Design the floor that closes the underside of a countertop kitchen machine. It keeps fingers and splashes out and lets spilled water escape.

It lies against a welded tube frame, 456 × 448 mm outside, and must not stand out past it. From the frame's centre, x across and y to the rear:
- four rubber feet with M8 studs at (±185, ±181), screwed into the frame through the floor; each carries about 100 N on a 34 mm flange
- 4.2 mm tapping screws into the tubes at (±215.5, 0) and (0, ±211.5)
- an M5 earth stud at (−190, 120)
- water may fall in along y = −153, between x = −57 and 197

Nothing rests on it inside. The worktop below is often wet. It comes off for service. Yearly need: 400.

This piece closes an opening and carries almost nothing, so it can be thin: 0.5 mm of 304, about 0.8 kg. Stainless needs no coating on a wet worktop. It is a flat laser blank with no bends. It hangs from eight fixings under the frame, and its own weight makes it sag by about 1 mm in the middle. Left sharp, its cut edges could cut the hands that take it off for service, so they are brushed: this breaks them by 0.1 mm on both faces, round the outline and the holes, and leaves 0.3 mm of flat edge between.

The outline is 455 × 447 mm, 0.5 mm inside the frame all round, with 3 mm corners. The feet's studs pass through 9 mm holes, and the feet clamp the sheet against the frame, so they are its main fixings. Four 4.5 mm holes take the tapping screws at the middles of the sides.

Two 5.5 mm drain holes lie on the line where water falls, at x = −20 and 150. With these alone, some water would stay at the sheet's lowest place, the sagging middle, so a third drain of that size lies at (0, 0). One more such hole takes the earth stud.

The part in build123d (millimetres):

```python
"""Bottom cover."""

from build123d import *

BOX_W = 460
BOX_D = 450
SKIN = 1
WALL_X = BOX_W / 2 - SKIN                           # inner face of a side wall
SHELL_GAP = 1
FLOOR_BOND_AT = (-190, 345)
DRAINS = [(-20, 72), (150, 72), (0, BOX_D / 2)]     # the last at the middle, where the sheet sags most
TUBE = 25
FLOOR_T = 0.5
FLOOR_EDGE = 0.1                                    # brushed onto the cut edges on both faces, for the hands that take it off
SIDE_X, END_Y = WALL_X - SHELL_GAP - TUBE / 2, BOX_D / 2 - SKIN - TUBE / 2    # middles of the tubes, from the middle of the box
FOOT_IN = 18


def grid(a, b):
    return [(x, y) for x in (-a / 2, a / 2) for y in (-b / 2, b / 2)]


FEET = [(x * (SIDE_X - TUBE / 2 - FOOT_IN), y * (END_Y - TUBE / 2 - FOOT_IN)) for x, y in grid(2, 2)]
FLOOR_SCREWS = [(-SIDE_X, 0), (SIDE_X, 0), (0, -END_Y), (0, END_Y)]
CLEAR = {3: 3.4, 4: 4.5, 5: 5.5, 6: 6.6, 8: 9}      # clearance holes


def plate(width, height, t, radius, *groups):
    """A flat plate with rounded corners and groups of (places, diameter)."""
    with BuildPart() as part:
        with BuildSketch():
            RectangleRounded(width, height, radius)
            for points, d in groups:
                with Locations(*points):
                    Circle(d / 2, mode=Mode.SUBTRACT)
        extrude(amount=t)
    return part.part


def shifted(points, by):
    return [(x + by[0], y + by[1]) for x, y in points]


with BuildPart() as cover:
    add(plate(2 * SIDE_X + TUBE - 1, BOX_D - 2 * SKIN - 1, FLOOR_T, 3, (FEET, CLEAR[8]), (FLOOR_SCREWS, CLEAR[4]), (shifted([FLOOR_BOND_AT, *DRAINS], (0, -BOX_D / 2)), CLEAR[5])))
    chamfer([edge for face in cover.faces().filter_by(Axis.Z) for edge in face.edges()], FLOOR_EDGE)

result = cover.part
```
